A mower's cutting deck hangs on swinging levers. If its lift fails, two long bolts standing on the deck must catch it. This part holds one bolt's head, and the bolt slides freely through it in normal use.

- It is fixed to the vertical inner face of a steel frame rail, which is the datum.
- The bolt is 16 mm thick and stands upright 60 mm from that face. Under its head is a flange of 34.5 mm diameter.
- As the deck rises and falls, the bolt moves 35 mm along the rail. It also has 3 mm of side play each way, and must not touch this part then.
- After a failure the part carries 600 N. It may bend in the fall, but must not let go.
- Outdoors, wet. 400 a year.

A flat plate with one slot does this, so it is laser-cut from 5 mm S235, welded to the rail and powder-coated.

The slot has 36 mm between its end centres, for the bolt's 35 mm path. It is 27 mm wide, which leaves 5.5 mm on each side of the bolt, more than the deck's 3 mm of play. The bolt therefore never takes the deck's side load on a slope. The price is a narrow seat: the flange laps 3.75 mm on each edge when centred, and 0.75 mm on one edge with the deck fully to one side.

The plate is 80 mm long at the rail and reaches out 82 mm, so 8.5 mm of steel remains round the slot. At the weld, 600 N × 60 mm on a section of 80 × 5 mm gives 108 MPa. The 8.5 mm strips at the slot's ends are weaker and will bend in a hard fall, as the brief allows; that the narrow seat then still holds is to be tested. The outer corners are rounded by 14 mm.

CAD program (build123d, mm):

```python
"""Catch lug. The slot lets the catch bolt follow the deck's arc."""

from math import radians, sin, tan
from build123d import *

TUBE = 40
RAIL_Y = 400
RAIL_IN = RAIL_Y - TUBE / 2
CATCH_Y = 320
CATCH_T = 5
CATCH_SWING = 32
CATCH_SLOT = 27


def face_up(wire, holes=()):
    face = Face(wire, holes)
    return face if face.normal_at().Z > 0 else -face


def shape(*corners):
    """A face through corners (x, y), or (x, y, radius) where they are rounded."""
    points, spans, edges = [Vector(c[0], c[1]) for c in corners], [], []
    for k, (corner, p) in enumerate(zip(corners, points)):
        if len(corner) < 3 or not corner[2]:
            spans.append((p, p))
            continue
        a, b = (points[k - 1] - p).normalized(), (points[(k + 1) % len(points)] - p).normalized()
        half, r = radians(a.get_angle(b)) / 2, corner[2]
        spans.append((p + a * (r / tan(half)), p + (a + b).normalized() * (r / sin(half) - r), p + b * (r / tan(half))))
    for span, following in zip(spans, spans[1:] + spans[:1]):
        if len(span) == 3:
            edges.append(Edge.make_three_point_arc(*span))
        if (span[-1] - following[0]).length > 1e-6:
            edges.append(Edge.make_line(span[-1], following[0]))
    return face_up(Wire(edges))


with BuildPart() as part:
    with BuildSketch():
        add(shape((-40, 0), (-40, 82, 14), (40, 82, 14), (40, 0)))
        with Locations((0, RAIL_IN - CATCH_Y)):
            SlotCenterToCenter(CATCH_SWING + 4, CATCH_SLOT, mode=Mode.SUBTRACT)
    extrude(amount=CATCH_T)

result = part.part
```
